A suction blower's impeller, 60 mm across, turns at up to 24,000 rpm in a window cleaning robot, and this part closes the inlet side of its blades. Distances count from the back plate's inner face toward the inlet. Nine blades, 3.7 mm high at the rim, grow taller inward at 14 degrees; each has two tabs, 2.4 x 0.6 mm, at radii of 18.9 and 26.5 mm, to be upset behind this part. Each blade follows an arc of 32 mm radius, centred 18.5 mm from the axis, and runs outward anticlockwise as seen from the inlet. The housing's wall has a radius of 30.7 mm, and its floor lies 5.2 mm away at 30 mm radius, sloping like the blades. Round the inlet is a groove between diameters of 25.6 and 28.4 mm, with its floor at 13 mm, where leakage must be kept low without contact. Damp air passes; 60,000 are needed a year.

At this speed the part must be light, round and strong. The rim moves at 3.14 x 0.06 x 400 = 75 m/s, so a thin ring there carries 2,700 x 75² = 15 MPa. Aluminium 5052-H32 has ample strength for that, even with slots, and can be drawn. I press it from 0.6 mm sheet.

The dish slopes 14 degrees to lie on the blades' edges and ends at 30 mm radius, 0.7 mm inside the housing's wall. Its middle is drawn into a neck, 26.4 mm inside and 27.6 mm outside. The neck runs in the groove with 0.4 mm on each side and ends 0.8 mm above its floor, so leaking air has to turn through a narrow gap. A 2.6 mm bend leads the air from the neck into the blades.

Eighteen slots take the tabs with 0.04 mm of play on each side. The close fit keeps the blades in place while their tabs are upset, and so limits the balancing needed afterwards.

CAD program (CadQuery, mm):

```python
"""Impeller shroud. The back plate's inner face lies at z = 50, and the inlet is toward -z."""

import math
import cadquery as cq


def cos(a):
    return math.cos(math.radians(a))


def tan(a):
    return math.tan(math.radians(a))


IMPELLER_R, EXIT_W, SHROUD_SLOPE, BACK_Z, SHEET = 30, 3.7, 14, 50, 0.6
EYE_R = 13.2
EYE_BEND = 2.6
NECK_Z = 37.8
BLADES, BLADE_R, BLADE_CENTRE, BLADE_FROM, BLADE_TO = 9, 32, 18.5, 16, 29.4
TABS_AT = (0.25, 0.8)
TAB_WIDE = 2.4
TAB_PLAY = 0.04


def rounded(profile):
    """A closed outline through these corners; a third figure is a corner's radius."""
    points = [corner[:2] for corner in profile]
    outline = cq.Sketch().polygon(points + points[:1])
    for x, y, r in (corner for corner in profile if len(corner) == 3):
        outline = outline.reset().vertices(cq.selectors.NearestToPointSelector((x, y, 0))).fillet(r)
    return outline.reset()


def turned(profile, arc=360):
    """A closed (radius, height) profile revolved about z."""
    return cq.Workplane("XZ").placeSketch(rounded(profile)).revolve(arc, (0, 0, 0), (0, 1, 0))


def shroud_z(r):
    """Height of the shroud's inner face."""
    return BACK_Z - EXIT_W - (IMPELLER_R - r) * tan(SHROUD_SLOPE)


SHROUD_DROP = SHEET / cos(SHROUD_SLOPE)


def arc_angle(r, radius=BLADE_R, centre=BLADE_CENTRE):
    """Where on its own arc a blade crosses the radius r."""
    return math.degrees(math.acos((r * r - centre**2 - radius**2) / (2 * centre * radius)))


def tab_angles():
    return [arc_angle(BLADE_FROM) + share * (arc_angle(BLADE_TO) - arc_angle(BLADE_FROM)) for share in TABS_AT]


def slot_punches():
    """Punches for the slots that both plates have for the blades' tabs."""
    punch = cq.Workplane("XY").box(SHEET + 2 * TAB_PLAY, TAB_WIDE + 2 * TAB_PLAY, 20).translate((BLADE_R, 0, 50))
    places = [punch.rotate((0, 0, 0), (0, 0, 1), a).translate((BLADE_CENTRE, 0, 0)) for a in tab_angles()]
    return [place.rotate((0, 0, 0), (0, 0, 1), 360 * k / BLADES) for k in range(BLADES) for place in places]


outer = EYE_R + SHEET
shroud = turned([
    (EYE_R, NECK_Z),
    (EYE_R, shroud_z(EYE_R), EYE_BEND),
    (IMPELLER_R, shroud_z(IMPELLER_R)),
    (IMPELLER_R, shroud_z(IMPELLER_R) - SHROUD_DROP),
    (outer, shroud_z(outer) - SHROUD_DROP, EYE_BEND - SHEET),
    (outer, NECK_Z),
])
for punch in slot_punches():
    shroud = shroud.cut(punch)

result = shroud
```
